Make the short neck between a robot's forearm and its hand. 20 a year, for indoor use.

- It fills the 18 mm between two flat, parallel faces. The forearm's end is 45 mm across; the palm's is an oval of 46 × 36 mm.
- Four M3 screws come from inside the forearm, pass this part and end in the palm. They stand on a 26 mm circle, at 45° to the hand's main axes.
- A 3 mm cable passes on the axis. Both neighbours have an 11 mm hole for it.
- The hand may be pushed sideways with 124 N, 65 mm beyond the palm's face, and twisted with 9 N m.
- It should look slimmer than the parts on either side.

The screws clamp this piece between two faces, so it needs metal only round them and round the cable. The outline is four lobes of 5.5 mm radius on the screw circle, joined by hollows of 4.5 mm radius. That makes it 37 mm across the lobes, inside both neighbours. The thinnest wall, between a hollow and the 11 mm cable hole, is 3.5 mm.

At the forearm's face the side push makes 124 N × 83 mm = 10.3 N m. Across screw rows 18.4 mm apart that is 560 N, or 280 N a screw, well within an M3.

The shape is constant through its 18 mm, so it is milled from 6061-T6 plate and faced on the second side. The hollows are wide enough for an 8 mm cutter. It is anodised.

CAD program (CadQuery, mm):

```python
"""Wrist."""

import math
import cadquery as cq

WRIST = 18
CLEARANCE = {2: 2.2, 2.5: 2.7, 3: 3.4, 4: 4.5, 5: 5.5, 6: 6.6, 8: 9}
WRIST_CIRCLE = 26


def polar(radius, angle):
    return radius * math.cos(math.radians(angle)), radius * math.sin(math.radians(angle))


def circle(d, count=6, start=0, about=(0, 0)):
    """The points of a bolt circle."""
    return [(about[0] + x, about[1] + y) for x, y in (polar(d / 2, start + 360 * k / count) for k in range(count))]


def belt(wheels):
    """The outline that runs anticlockwise round circles (x, y, radius); a negative radius is a hollow."""
    normals = []
    for a, b in zip(wheels, [*wheels[1:], wheels[0]]):
        normals.append(math.degrees(math.atan2(b[1] - a[1], b[0] - a[0]) - math.acos((a[2] - b[2]) / math.dist(a[:2], b[:2]))))
    bends = []
    for (x, y, radius), first, last in zip(wheels, [normals[-1], *normals], normals):
        sweep_angle = (last - first) % 360 if radius > 0 else -((first - last) % 360)
        points = [polar(radius, first + sweep_angle * f) for f in (0, 0.5, 1)]
        bends.append([(x + dx, y + dy) for dx, dy in points])
    outline = cq.Workplane("XY").moveTo(*bends[-1][2])
    for start, middle, end in bends:
        outline = outline.lineTo(*start).threePointArc(middle, end)
    return outline.close()


posts, hollows = circle(WRIST_CIRCLE, 4, 45), circle(WRIST_CIRCLE + 1, 4, 90)
wrist = belt([wheel for post, hollow in zip(posts, hollows) for wheel in ((*post, 5.5), (*hollow, -4.5))]).extrude(WRIST)
wrist = wrist.faces(">Z").workplane(origin=(0, 0, WRIST)).hole(11)
wrist = wrist.faces(">Z").workplane(origin=(0, 0, WRIST)).pushPoints(posts).hole(CLEARANCE[3])

result = wrist
```
